The pin carries the rear end of a robot's counterbalance cylinder between two cast lugs.

Distances run inward from the outer lug's machined outside face:
- Outer lug from 0 to 24 mm, far lug from 288 to 312 mm, both bored 60 H7. The outer lug's face is flat over 94 mm and may be tapped.
- The cylinder's block lies from 91 to 221 mm. Flush in each of its faces sits a spherical roller bearing, 50 mm bore and 28 mm wide.
- A loose sleeve, 50 mm inside and 60 mm outside, fills the way from the block to 315 mm and carries the far lug.
- The pin must position the block lengthwise, and goes in from the outer side.
- Load: 40 kN across the pin, 48 kN if the robot hits a stop, shared by the bearings.
- 300 pins a year.

At worst each bearing puts 24 kN on the pin, 93 mm from the middle of the nearest lug. That bends it with 2,230 N·m, and at 50 mm diameter the stress is 182 MPa. Tempered 42CrMo4 takes this with a wide margin.

The pin is turned from bar and ground where the outer lug, the bearings and the sleeve sit, each 0.02 mm under size so that it slides in. It is 60 mm thick for the first 91 mm. The step down to 50 mm is the stop for the first bearing, so the machined lug face positions the block and no cast face does. A circlip groove at 315.2 mm closes the stack of block and sleeve with 0.45 mm of play: 0.2 mm before the sleeve meets the circlip, and 0.25 mm that the 2 mm circlip shifts in its 2.25 mm groove.

A 90 mm head, 8 mm thick, rests on the outer lug. Three M6 screws on a 76 mm circle hold it and stop the pin from turning.

The part in build123d (millimetres):

```python
"""Pivot pin. The outer lug's outside face is z = 0; the head lies above it, and the pin runs inward along -z."""

import math
from functools import cache
from typing import NamedTuple
from build123d import *

HERE = Location()
CUT = Mode.SUBTRACT
PITCH = {3: 0.5, 4: 0.7, 5: 0.8, 6: 1, 8: 1.25, 10: 1.5, 12: 1.75, 16: 2, 20: 2.5, 24: 3}
CLEARANCE = {3: 3.4, 4: 4.5, 5: 5.5, 6: 6.6, 8: 9, 10: 11, 12: 13.5, 16: 17.5, 20: 22, 24: 26}
COUNTERBORE = {4: 8, 5: 10, 6: 11, 8: 15, 10: 18, 12: 20, 16: 26, 24: 58}


def polar(r, angle):
    return r * math.cos(math.radians(angle)), r * math.sin(math.radians(angle))


def circle_of(count, pcd, start=None):
    return [polar(pcd / 2, (180 / count if start is None else start) + 360 * k / count) for k in range(count)]


def rectangle(x0, x1, y0, y1, r=0):
    return [(x0, y0, r), (x1, y0, r), (x1, y1, r), (x0, y1, r)]


def chamfered(points):
    """A turned profile of (radius, z); a third number is the chamfer at that corner."""
    out = []
    for before, (r, z, *c), after in zip(points[-1:] + points[:-1], points, points[1:] + points[:1]):
        out += [(r + (p[0] - r) * c[0] / math.dist(p[:2], (r, z)), z + (p[1] - z) * c[0] / math.dist(p[:2], (r, z))) for p in (before, after)] if c else [(r, z)]
    return out


class Bolts(NamedTuple):
    """Like screws. Each place lies under a head, with z out of the work; grip is the length clamped."""
    size: int
    length: int
    grip: float
    places: list
    fine: float = None  # the pitch, if it isn't the coarse one

    def on(self, *frames):
        return self._replace(places=[frame * at for frame in frames for at in self.places])

    @property
    def pitch(self):
        return self.fine or PITCH[self.size]

    @property
    def thread(self):
        return math.ceil(self.length - self.grip + 2 * self.pitch)

    @property
    def drilled(self):
        return self.thread + 2 * self.pitch


def bolts(size, length, grip, at, spots=((0, 0),), fine=None):
    return Bolts(size, length, grip, [at * Pos(x, y, 0) for x, y in spots], fine)


LUG_GAP = 264
LUG_THICK = 24
PIVOT_SEAT, PIVOT_FLANGE, PIN_HEAD = 60, 90, 8  # the pivot pin in the lugs, and its head
PIVOT_PIN_BOLTS = bolts(6, 20, PIN_HEAD, Pos(0, 0, PIN_HEAD), circle_of(3, 76, 90))
EYE_SEAT = 40
TRUNNION_BEARING = (60, 85, 13)
BEARINGS = {"6704": (20, 27, 4), "6004": (20, 42, 12), "6906": (30, 47, 9), "6908": (40, 62, 12), "6810": (50, 65, 7), "6911": (55, 80, 13), "6912": TRUNNION_BEARING, "6814": (70, 90, 10), "6816": (80, 100, 10),
            "6824": (120, 150, 16), "22210": (50, 90, 28), "5008": (40, 68, 38)}
CIRCLIPS = {40: (37.5, 1.75), 50: (47, 2), 70: (67, 2.5), 80: (76.5, 2.5), 120: (117, 2.5)}  # groove, thickness
PIVOT_BLOCK = 130
PIVOT_SHOULDER, SPACER_LONG = (LUG_GAP - PIVOT_BLOCK) / 2 + LUG_THICK, 94
PIVOT_PIN_LONG = PIVOT_SHOULDER + PIVOT_BLOCK + SPACER_LONG + 0.2
PIN_PLAY = 0.02
PIVOT_BODY, PIVOT_JOURNAL, EYE_JOURNAL = ((d - PIN_PLAY) / 2 for d in (PIVOT_SEAT, BEARINGS["22210"][0], EYE_SEAT))
PIVOT_PIN_PROFILE = chamfered([(0, -PIVOT_PIN_LONG - 7), (PIVOT_JOURNAL, -PIVOT_PIN_LONG - 7, 1.5), (PIVOT_JOURNAL, -PIVOT_SHOULDER), (PIVOT_BODY, -PIVOT_SHOULDER, 1), (PIVOT_BODY, 0),
                               (PIVOT_FLANGE / 2, 0), (PIVOT_FLANGE / 2, PIN_HEAD, 1), (0, PIN_HEAD)])


def circlip_groove(d, z, way=1):
    return (CIRCLIPS[d][0], *sorted((z, z + way * (CIRCLIPS[d][1] + 0.25))))


def outline(points):
    """A sketch from corners (x, y); a third number rounds that corner."""
    edges, ends = [], []
    for before, (x, y, *r), after in zip(points[-1:] + points[:-1], points, points[1:] + points[:1]):
        corner = Vector(x, y)
        if r and r[0]:
            u, v = ((Vector(*p[:2]) - corner).normalized() for p in (before, after))
            half = math.acos(u.dot(v)) / 2
            ends.append([corner + way * (r[0] / math.tan(half)) for way in (u, v)])
            edges.append(Edge.make_three_point_arc(ends[-1][0], corner + (u + v).normalized() * (r[0] / math.sin(half) - r[0]), ends[-1][1]))
        else:
            ends.append([corner, corner])
    edges += [Edge.make_line(a[1], b[0]) for a, b in zip(ends, ends[1:] + ends[:1]) if (a[1] - b[0]).length > 1e-6]
    return Face(Wire(edges))


def turned(profile, at=HERE, mode=Mode.ADD, arc=360):
    """Revolves a profile of (radius, z) about z."""
    return revolve(at * Rot(90, 0, 0) * outline(profile), Axis.Z.located(at), arc, mode=mode)


def holes(places, profile):
    tool = Solid.revolve(Rot(90, 0, 0) * outline(profile), 360, Axis.Z)
    add([at * tool for at in places], mode=CUT)


def clear_holes(screws, sunk=0):
    """Clearance holes; sunk is the depth of their counterbores."""
    r, head = CLEARANCE[screws.size] / 2, COUNTERBORE.get(screws.size, 0) / 2
    holes(screws.places, [(0, -screws.grip - 1), (r, -screws.grip - 1), *([(r, 0), (head, 0), (head, sunk), (0, sunk)] if sunk else [(r, 1), (0, 1)])])


def grooves(*rings):
    for d, z0, z1 in rings:
        turned(rectangle(d / 2, d / 2 + 6, z0, z1), mode=CUT)


@cache
def make_pivot_pin():
    with BuildPart() as pin:
        turned(PIVOT_PIN_PROFILE)
        grooves(circlip_groove(BEARINGS["22210"][0], -PIVOT_PIN_LONG, -1))
        clear_holes(PIVOT_PIN_BOLTS)
    return pin.part


result = make_pivot_pin()
```
